A toy robot's neck tilts on a short post that plugs into the top of the body. Use the upper face of the top link as datum.

The link is 4 mm thick and has a hole 3.7 mm wide and 3.9 mm from front to back, with ribs that grip 3.6 x 3.8 mm. Under it come a 0.4 mm gap and the body's 1.4 mm wall, with a window of the same size.

The neck's hinge axis runs across the robot, 6.8 mm above the datum. Its pin is 2.6 mm thick, and ribs in the fork grip the pin's head to keep it from turning there. The neck's fork is 4.4 mm wide inside and leaves a radius of 3.3 mm round the axis.

Neck and head weigh on the hinge with up to 1.3 N·mm and must stay where a child sets them, at about 20 N·mm. We build 100,000 robots a year.

The lug is 4.2 mm wide and 5.8 mm across, which leaves 0.2 mm of side play in the fork and 0.4 mm round the hinge.

Friction comes from the bore. It is 2.7 mm, so the pin goes in easily, but three short ribs stand in to a 2.5 mm circle and squeeze the 2.6 mm pin. I aim at 20 N·mm, some fifteen times the weight's moment, because the ribs will wear.

Below, a 3.6 x 3.8 mm tenon passes through the link and on through the body's wall. The link grips it and the wall steadies its end. The post is 0.3 mm wider than the tenon on both sides, and these shoulders stop on the link at the right height. A chamfer leads the tenon in.

ABS, injection moulded, is stiff enough, and it lets lug, ribs and tenon be one piece.

The part in CadQuery (millimetres):

```python
"""Neck post. Its tenon is gripped by the link and steadied by the body's top wall; its shoulders stop on the link.

The origin lies on the hinge's axis, 6.8 above the link's upper face; x runs across the robot and z points up.
"""

from math import degrees
import cadquery as cq

FIT = 0.1  # clearance of a peg in its seat
GRIP_L, GRIP_W = 1.5, 0.7  # the ribs' length and width
LEAD_IN = 0.3  # a hole's chamfer
BODY_L = 100
WALL = 1.4
STUD_SEAT = 0.4
LINK_T = 4
TENON_W, TENON_T = 3.6, 3.8
NECK_FOOT = (0, 111.2)
KNUCKLE_D = 6
LUG_W = 4.2
HINGE_CRUSH = 0.1
HINGE_D = 2.6


def grip_rib(d, grip):
    """A rib along the top of the hinge's bore, halfway through the lug, that grips a pin of that diameter."""
    arc = degrees(2 * GRIP_W / d)
    r, ramp = (d - grip) / 2, 0.5
    return (
        cq.Workplane("XZ")
        .polyline([
            (GRIP_L / 2, r),
            (-GRIP_L / 2, r),
            (-GRIP_L / 2 - ramp, r + 0.2),
            (GRIP_L / 2 + ramp, r + 0.2),
        ])
        .close()
        .revolve(arc, (0, 0), (1, 0))
        .rotate((0, 0, 0), (1, 0, 0), -arc / 2)
    )


def tenon(length):
    """The post's tenon, from the shoulders down to its chamfered tip."""
    return (
        cq.Workplane("XY", origin=(0, 0, -POST_L - length))
        .box(TENON_W, TENON_T, length, centered=(True, True, False))
        .faces("<Z").edges().chamfer(LEAD_IN)
    )


POST_L = NECK_FOOT[1] - BODY_L - STUD_SEAT - LINK_T

tenon_l = LINK_T + STUD_SEAT + WALL
shank = cq.Workplane("XY", origin=(0, 0, -POST_L)).box(LUG_W, TENON_T, POST_L, centered=(True, True, False))
post = (
    cq.Workplane("YZ")
    .circle(KNUCKLE_D / 2 - 0.1)
    .extrude(LUG_W / 2, both=True)
    .union(shank)
    .union(tenon(tenon_l + LEAD_IN))
)

# the lug's bore, with the ribs that grip its hinge pin
post = post.faces(">X").workplane(origin=(0, 0, 0)).hole(HINGE_D + FIT)
post = post.faces(">X").edges("%CIRCLE").edges(cq.selectors.RadiusNthSelector(0)).chamfer(LEAD_IN)
rib = grip_rib(HINGE_D, HINGE_CRUSH)
for angle in (0, 120, 240):
    post = post.union(rib.rotate((0, 0, 0), (1, 0, 0), angle))

result = post
```
